A coil spring loads the slipping clutch on a toy's 2.5 mm steel axle, and this part passes its force to a retaining ring. The spring is 4.0 mm across outside, of 0.5 mm wire, and pushes with 7.4 N, rising to 8.4 N each time the clutch rides up. The ring is an E-ring 5.0 mm across and 0.4 mm thick, open on one side by 1.7 mm. From the spring's end to the ring there is 0.9 mm. When the clutch slips, the spring may turn against the axle. Everything runs in grease inside a closed case, and 200,000 are needed a year.

An E-ring is open on one side, so a spring's end coil resting on it directly could drop into the gap and tilt. A closed washer bridges that gap. I make it 4.6 mm across, which covers the 4.0 mm coil and stays inside the ring's 5.0 mm, and it fills the 0.9 mm of length.

The bore is 2.6 mm, so it slides freely over the axle when it is fitted. The bore has a small lead-in on one face, and the rim is rounded on the same side.

Acetal slides well on steel, which helps when the spring turns during a slip. The load is small: 8.4 N on a ring from 3.0 to 4.0 mm, 5.5 mm², is 1.5 MPa.

CAD program (build123d, mm):

```python
"""Spring seat. A washer between the spring and the axle's clip."""

import math
from build123d import *

PLAY = 0.1
AXLE_D = 2.5
SEAT_D = 4.6
SEAT_THICK = 0.9


def turned(profile, corner=0.0, corners=()):
    """A solid of revolution about Z through points (r, z); the points numbered in corners are rounded."""
    with BuildPart() as part:
        with BuildSketch(Plane.XZ) as outline:
            Polygon(*profile, align=None)
            if corners:
                fillet([v for v in outline.vertices() if any(math.dist((v.X, v.Y), profile[k]) < 1e-4 for k in corners)], corner)
        revolve(axis=Axis.Z)
    return Rot(0, 0, 50) * part.part


def bore(d, start, end, first=0.15, last=0.15):
    """A hole along Z with lead-ins of the sizes first and last at its start and end; 0 leaves that end sharp."""
    r = d / 2
    mouth = [(r + first, start), (r, start + first)] if first else [(r, start)]
    return turned([(0, start), *mouth, *([(r, end - last), (r + last, end)] if last else [(r, end)]), (0, end)])


with BuildPart() as part:
    add(turned([(0, 0), (SEAT_D / 2, 0), (SEAT_D / 2 - 0.02, SEAT_THICK), (0, SEAT_THICK)], 0.15, (2,)))
    add(bore(AXLE_D + PLAY, 0, SEAT_THICK, 0, 0.15), mode=Mode.SUBTRACT)

result = part.part
```
